The fan head of a contest robot stands on this plate, which must unscrew from the tower. Datum: plate centre, y rearward, mm.

- Below: a 4 mm cap, 148 across, with M4 threaded barrels at (0, −20) and (0, 48). They are 5.5 in diameter and stand 1.2 out of the cap.
- Above: two struts, 6 thick, at x ±18, with tongues 6 long from y −42 to −26.
- Two blocks, 6 thick, at x ±24, touching the struts and running from y −69 to 12. Tongues 6 long: y −62 to −50 and −10 to 5.
- Three fan leads pass down at (50, 20.5).
- Loads: 100 N straight down; separately, 50 N backward and upward at 50° to level, through a point 115.5 ahead and 55 above the plate.

Quantity: one a year.

The second load matters most: it tries to peel the plate's front off the cap. About its rear edge the moment is 9.2 N m, so the front M4 screw pulls with about 91 N, which a T-nut's flange spreads well enough in plywood.

The plate is routed from 6 mm plywood, the tongues' full length. At 148 mm across it matches the cap, and the blocks' front corners come just to its edge.

Struts and blocks touch, so mortises side by side would merge into one wide hole. The tongues are staggered along y, and at least 5 mm of wood stays between their mortises in that direction.

Counterbores 6.5 mm wide and 1.8 mm deep in the underside clear the barrels, so the plate lies flat on the cap. It is routed underside up for them. A 14 × 7 mm slot passes the leads.

The model, in CadQuery:

```python
"""Top plate."""

import cadquery as cq

THICK, MEDIUM, THIN = 6, 4, 3
FIT = 0.2  # gap across a mortise, over the sheet's measured thickness
RELIEF = 1.3  # radius in the corners of mortises and at the roots of tenons
CLEAR = {2: 2.4, 3: 3.4, 4: 4.5, 5: 5.5}  # clearance holes by thread
SLOT_W = 20
WING_Y = SLOT_W / 2 + THIN
CAP_D = 148
HEAD_BOLTS = [(0, -20), (0, 48)]
T_NUT_BARREL = (5.5, 5.2)
FAN_LEAD_HOLE, CLIP_RISE = (14, 7), 7.5
FAN_LEAD_AT = (50, WING_Y + CLIP_RISE)
STRUT_GAP = 30
STRUT_TENON = (-42, -26)
BLOCK_TENONS = [(-62, -50), (-10, 5)]
STRUT_LINES = [s * (STRUT_GAP + THICK) / 2 for s in (-1, 1)]
BLOCK_LINES = [s * (STRUT_GAP + 3 * THICK) / 2 for s in (-1, 1)]


def mortises(lines, spans, thickness, ends=2 * RELIEF):
    """The mortises for the tenons of boards that stand on these lines."""
    cutters = cq.Workplane("XY")
    for a, b in spans:
        cutters = cutters.add(
            cq.Workplane("XY")
            .pushPoints([(x, (a + b) / 2) for x in lines])
            .rect(thickness + FIT, b - a + ends)
            .extrude(THICK)
            .edges("|Z")
            .fillet(RELIEF)
            .solids()
        )
    return cutters.combine()


def top_disc(thickness, bore):
    return (
        cq.Workplane("XY")
        .circle(CAP_D / 2)
        .pushPoints(HEAD_BOLTS)
        .circle(bore / 2)
        .pushPoints([FAN_LEAD_AT])
        .slot2D(*FAN_LEAD_HOLE)
        .extrude(thickness)
    )


# room for the T-nuts' barrels
barrels = (
    cq.Workplane("XY")
    .pushPoints(HEAD_BOLTS)
    .circle(T_NUT_BARREL[0] / 2 + 0.5)
    .extrude(T_NUT_BARREL[1] - MEDIUM + 0.6)
)

plate = (
    top_disc(THICK, CLEAR[4])
    .cut(mortises(STRUT_LINES, [STRUT_TENON], THICK))
    .cut(mortises(BLOCK_LINES, BLOCK_TENONS, THICK))
    .cut(barrels)
)

result = plate
```
